At the tail of a quadcopter, a GPS module of 20 x 20 x 6 mm and 10 g has to be carried so that it can be set level for anything from hover to 25 degrees nose down. The carrier hangs on an M3 cross screw, which is the datum. Two soft lugs on that screw have inner faces 15 mm apart and outer faces 22 mm apart, and the screw draws them together. The lugs have stop faces: one from (-4.8, 4) to (-2.7, 4.2), the other from (3.7, 3) to (5, 2.2), with x aft and z up from the screw. An antenna holder overhangs 17 mm above the screw. The module's plug faces forward. At 7 g it weighs 0.7 N, and the tail is often landed on. The module must go in without tools. We need 3,000 a year, and the shop moulds soft plastics but can't print them.

The module is to snap in by hand and survive tail landings, so the tray is a soft TPU moulding with no separate clips.

It is an open box with 1.1 mm walls. Four lips narrow the mouth to 18.4 mm and so overlap the 20 mm module by 0.8 mm a side. A ramp on each lip spreads the walls as the module goes in. Ribs on the end walls centre it, and a window of 11 × 3.6 mm in the front wall lets the plug out.

Underneath, a knuckle 14.9 mm wide fits between the lugs with 0.05 mm a side, which the screw takes up. Module and tray need about 0.01 N m at 7 g; 60 N of clamping gives about 0.1 N m by friction.

The floor lies 4.5 mm above the screw and lands flat on the lugs' stop faces, at 6 degrees tail up and 31.5 degrees tail down.

CAD program (FreeCAD, mm):

```python
"""GPS tray. Open box with a lip on each wall; built level, about its pivot."""

import math

import FreeCAD as App
import Part
from FreeCAD import Vector

LEAD_IN = 0.3
LUG_IN = 7.5
KNUCKLE_BORE = 3.1
TRAY_L, TRAY_W, TRAY_H, TRAY_WALL, TRAY_CORNER, TRAY_DRAFT = 23.4, 22.4, 8.8, 1.1, 1, 0.5
KNUCKLE_R, KNUCKLE_PLAY, TRAY_RISE = 4, 0.05, 4.5  # the lugs spring: the pivot screw takes up the play and sets the friction
GPS_W, GPS_H = 20, 6  # GPS module of 20 x 20 x 6: the walls stretch as it is pushed in, and the lips close over it
TRAY_MOUTH, TRAY_LIP_L = 18.4, 14
LIP_LEAD_IN, LIP_LAND = 0.9, 0.4  # a ramp on top of each lip
TRAY_RIB_W, TRAY_RIB_Y = 1, 6.5  # two ribs on each end wall centre the module
TRAY_WINDOW, TRAY_SILL = (11, 3.6), 1.5  # for the module's plug


def pair(x, y):
    return [(x, -y), (x, y)]


TRAY_MIDDLE, TRAY_RIM = TRAY_L / 2 - KNUCKLE_R, TRAY_RISE + TRAY_H


def polygon_face(points):
    return Part.Face(Part.makePolygon(points + points[:1]))


def drafted_block(length, width, corner, height):
    """Block with chamfered corners that hangs from the rim and narrows downwards."""
    wires = []
    for drop in (height, 0):
        inset = drop * math.tan(math.radians(TRAY_DRAFT))
        x, y = length / 2 - inset, width / 2 - inset
        c = corner - inset * (2 - math.sqrt(2))
        outline = [(x, c - y), (x, y - c), (x - c, y), (c - x, y),
                   (-x, y - c), (-x, c - y), (c - x, -y), (x - c, -y)]
        points = [Vector(TRAY_MIDDLE + px, py, TRAY_RIM - drop) for px, py in outline]
        wires.append(Part.makePolygon(points + points[:1]))
    return Part.makeLoft(wires, True, True)


depth, mouth = TRAY_H - TRAY_WALL, TRAY_MOUTH / 2
tray = drafted_block(TRAY_L, TRAY_W, TRAY_CORNER, TRAY_H)
pocket = drafted_block(TRAY_L - 2 * TRAY_WALL, TRAY_W - 2 * TRAY_WALL, TRAY_CORNER / 4, depth)
tray = tray.cut(pocket)

for turn, reach in ((0, TRAY_L), (90, TRAY_W), (180, TRAY_L), (270, TRAY_W)):
    wall = (reach - TRAY_WALL) / 2
    section = [(wall, 0), (mouth + LIP_LEAD_IN, 0), (mouth, -LIP_LEAD_IN), (mouth, -LIP_LEAD_IN - LIP_LAND),
               (GPS_W / 2, GPS_H - depth), (wall, GPS_H - depth)]
    plan = [(mouth, -1), (wall, -1), (wall, 1), (mouth, 1)]
    lip = polygon_face([Vector(x, -TRAY_W / 2, z) for x, z in section]).extrude(Vector(0, TRAY_W, 0))
    lip = lip.common(polygon_face([Vector(x, side * (TRAY_LIP_L / 2 + x - GPS_W / 2), 0) for x, side in plan])
                     .extrude(Vector(0, 0, GPS_H - depth)))
    parts = [lip]
    if reach == TRAY_L:
        for x, y in pair(GPS_W / 2, TRAY_RIB_Y):
            parts.append(Part.makeBox(wall - GPS_W / 2, TRAY_RIB_W, GPS_H, Vector(x, y - TRAY_RIB_W / 2, -depth)))
    place = App.Placement(Vector(TRAY_MIDDLE, 0, TRAY_RIM), App.Rotation(Vector(0, 0, 1), turn))
    for part in parts:
        tray = tray.fuse(part.transformed(place.toMatrix()))
tray = tray.removeSplitter()

window = Part.makeBox(3 * TRAY_WALL, *TRAY_WINDOW,
                      Vector(-KNUCKLE_R - 1.5 * TRAY_WALL, -TRAY_WINDOW[0] / 2, TRAY_RISE + TRAY_SILL))
tray = tray.cut(window)

lug = LUG_IN - KNUCKLE_PLAY
arc = Part.Arc(Vector(-KNUCKLE_R, -lug, 0), Vector(0, -lug, -KNUCKLE_R), Vector(KNUCKLE_R, -lug, 0)).toShape()
sides = Part.makePolygon([Vector(KNUCKLE_R, -lug, 0), Vector(KNUCKLE_R, -lug, TRAY_RISE),
                          Vector(-KNUCKLE_R, -lug, TRAY_RISE), Vector(-KNUCKLE_R, -lug, 0)])
knuckle = Part.Face(Part.Wire([arc] + sides.Edges)).extrude(Vector(0, 2 * lug, 0))
knuckle = knuckle.cut(Part.makeCylinder(KNUCKLE_BORE / 2, 2 * lug, Vector(0, -lug, 0), Vector(0, 1, 0)))
tray = tray.fuse(knuckle).removeSplitter()
tray = tray.makeChamfer(LEAD_IN, [edge for edge in tray.Edges
                                  if isinstance(edge.Curve, Part.Circle) and edge.Curve.Radius < KNUCKLE_R / 2])

result = tray
Part.show(result)
```
